A mower's engine turns at 3,000 rpm and drives a generator by one SPZ-section V-belt from a pulley of 100 mm pitch diameter; the generator needs about 4,760 rpm and takes 4 N m. Its shaft points down: from the shoulder it is 15 mm in diameter and 24 mm long, with a 5 x 5 x 16 mm key and a tapped end for a screw with a 21 mm washer. The belt's middle runs 17 mm below the shoulder, and a fixed plate with a 40 mm hole round the shaft reaches 2 mm below it. Dust and some damp get in, and 800 pulleys are needed a year.

The speeds give the pitch diameter: 100 × 3,000 / 4,760 = 63 mm. At that size an SPZ groove has a 34-degree angle. It is 9.7 mm wide at the rim and 11 mm deep, in a rim 67 mm across.

The fixed plate comes below the shoulder, so the pulley starts with a 35 mm hub that passes inside the 40 mm hole. The rim begins 9 mm down, clear of the plate, and is 16 mm wide, centred on the belt.

The whole is 25 mm long, 1 mm more than the shaft, so the end washer clamps the pulley and not the shaft.

It is turned from C45 bar in one piece, then broached for the key and blackened. The key presses the hub with 533 N on 2 x 11 mm, about 24 MPa, which C45 carries easily.

The part in CadQuery (millimetres):

```python
"""Generator pulley."""

import cadquery as cq
from math import radians, tan

GENERATOR_SHAFT = 15
PULLEY_D = 100
SMALL_PULLEY_D = 63
SMALL_PULLEY_L = 25
GROOVE_AT = 17
GROOVE_W = 9.7
GROOVE_DEPTH = 11
BELT_RISE = 2
GROOVE_ANGLE = {PULLEY_D: 38, SMALL_PULLEY_D: 34}  # ISO 4183

KEYS = {15: (5, 5, 3, 2.3), 25: (8, 7, 4, 3.3)}  # DIN 6885 by shaft: width, height, depth in shaft and hub


def keyway(bore):
    """The slot in a hub, toward +x."""
    return cq.Workplane("XY").box(bore / 2 + KEYS[bore][3], KEYS[bore][0], 400, centered=(False, True, True))


PULLEY_RIM, PULLEY_HUB = 8, 10  # half the rim's width; the hub's wall
pitch = SMALL_PULLEY_D
bore = GENERATOR_SHAFT
length = SMALL_PULLEY_L

r, hub, b = pitch / 2 + BELT_RISE, bore / 2 + PULLEY_HUB, bore / 2
floor = GROOVE_W / 2 - GROOVE_DEPTH * tan(radians(GROOVE_ANGLE[pitch] / 2))
wheel = (
    cq.Workplane("XZ")
    .polyline([
        (b + 0.5, 0),
        (hub, 0),
        (hub, PULLEY_RIM - GROOVE_AT),
        (r, PULLEY_RIM - GROOVE_AT),
        (r, GROOVE_W / 2 - GROOVE_AT),
        (r - GROOVE_DEPTH, floor - GROOVE_AT),
        (r - GROOVE_DEPTH, -floor - GROOVE_AT),
        (r, -GROOVE_W / 2 - GROOVE_AT),
        (r, -length),
        (b + 0.5, -length),
        (b, 0.5 - length),
        (b, -0.5),
    ])
    .close()
    .revolve(360, (0, 0, 0), (0, 1, 0))
    .cut(keyway(bore))
)

result = wheel
```
